The top of a laser cabinet also holds its operating panel. Datum: middle of the width, front of the doors, underside of the floor. The walls are 580 mm apart outside and reach back to 480 mm; their front edges rise to 710 mm, then lean back by 60 mm up to 830 mm. The doors' upper hinge bushes, at ±279 mm and 9 mm back, are welded under this part at 710 mm. Three push buttons and a stop button, all for 22.5 mm holes, face a standing operator; a signal lamp has an M20 stem. A 40 mm round socket stands upright at 230 mm right and 104 mm back, pushing sideways with 430 N. A fibre whose plug is 54 mm across must be brought up to that socket's place, in a 20 mm bundle. 60 a year.

One sheet does it all: a level top, a panel leaning back along the walls' edges, and a 20 mm lip at 710 mm that carries the hinge bushes and stiffens the front. DC01, 1.5 mm thick, is laser cut, folded and welded to the walls. The lip is folded first, then the slope.

The plug is wider than the socket's hole, so it goes through a 64 mm square window 58 mm behind it, with 5 mm to spare on each side. A 22 mm slot joins the window to the 40.4 mm hole, and the 20 mm bundle is moved forward along it. The window can be shut afterwards.

Where the slot leaves least edge, the socket's 430 N on 18 × 0.9 mm, as the hole's edges are broken on both faces, is 26.5 MPa, so the sheet needs no collar there. The stop button is 73 mm from its neighbour, the others 51 mm apart, so it is not pressed by mistake or missed. Cut edges are broken by 0.3 mm.

The lamp's hole is 20.5 mm, as one of 20 mm would leave its M20 stem no play, and paint would narrow it further.

CAD program (CadQuery, mm):

```python
"""Cabinet roof."""

import math
import cadquery as cq

SHEET_BREAK = 0.3

BUNDLE = 20
CABINET = (580, 480, 830)
SHEET = 1.5
SLOPE = (60, 710)
DOOR_DEPTH = 18
PANEL_BUTTONS, STOP_BUTTON, PANEL_HOLE = (-28, 23, 74), 147, 22.5
LAMP = (230, 402)
FIBRE_EXIT = (230, 104)
ENTRY_WINDOW = 64
ENTRY_AT = (FIBRE_EXIT[0], FIBRE_EXIT[1] + 58)
ROOF_LINE = [CABINET[1:], (SLOPE[0], CABINET[2]), (0, SLOPE[1]), (DOOR_DEPTH + 2, SLOPE[1])]
BOOM_SOCKET = (40, 28.6, 74)
BOOM_HOLE = BOOM_SOCKET[0] + 0.4
ON_PANEL = cq.Plane(
    origin=(0, SLOPE[0] / 2, (SLOPE[1] + CABINET[2]) / 2),
    xDir=(1, 0, 0),
    normal=(0, SLOPE[1] - CABINET[2], SLOPE[0]),
)


def corner(point):
    """The bend edge through a point of the section."""
    return cq.selectors.NearestToPointSelector((0, *point))


def cabinet_roof_blank():
    width, height = CABINET[0], CABINET[2]

    # The section of a bent sheet; the inner radius is one thickness.
    miter = math.tan(math.atan2(height - SLOPE[1], SLOPE[0]) / 2)
    inner = [
        (CABINET[1], height - SHEET),
        (SLOPE[0] + SHEET * miter, height - SHEET),
        (SHEET / miter, SLOPE[1] + SHEET),
        (DOOR_DEPTH + 2, SLOPE[1] + SHEET),
    ]
    roof = (
        cq.Workplane("YZ")
        .polyline(ROOF_LINE + inner[::-1])
        .close()
        .extrude(width / 2, both=True)
        .edges(corner(inner[1]) + corner(inner[2]))
        .fillet(SHEET)
        .edges(corner(ROOF_LINE[1]) + corner(ROOF_LINE[2]))
        .fillet(2 * SHEET)
    )

    buttons = (
        cq.Workplane(ON_PANEL)
        .workplane(offset=-SHEET - 1)
        .pushPoints([(x, 0) for x in PANEL_BUTTONS + (STOP_BUTTON,)])
        .circle(PANEL_HOLE / 2)
        .extrude(SHEET + 2)
    )

    top = cq.Workplane("XY", origin=(0, 0, height - SHEET))
    lamp = top.center(*LAMP).circle(20.5 / 2).extrude(SHEET)  # play and paint round an M20 stem
    boom = top.center(*FIBRE_EXIT).circle(BOOM_HOLE / 2).extrude(SHEET)
    window = (
        top.center(*ENTRY_AT)
        .rect(ENTRY_WINDOW, ENTRY_WINDOW)
        .extrude(SHEET)
        .edges("|Z")
        .fillet(8)
    )
    slot = (
        top.center(FIBRE_EXIT[0], (FIBRE_EXIT[1] + ENTRY_AT[1]) / 2)
        .rect(BUNDLE + 2, ENTRY_AT[1] - FIBRE_EXIT[1])
        .extrude(SHEET)
    )
    return roof.cut(buttons).cut(lamp).cut(boom).cut(window).cut(slot)


def is_rim(edge):
    """True for the edges round the sheet and its openings, not those across its thickness or along its bends."""
    if abs(edge.Length() - SHEET) < 0.01:
        return False
    if abs(edge.Length() - CABINET[0]) < 0.01:
        return any(abs(edge.Center().y - end[0]) < 0.01 for end in (ROOF_LINE[0], ROOF_LINE[-1]))
    return True


result = cabinet_roof_blank().edges().filter(is_rim).chamfer(SHEET_BREAK)
```
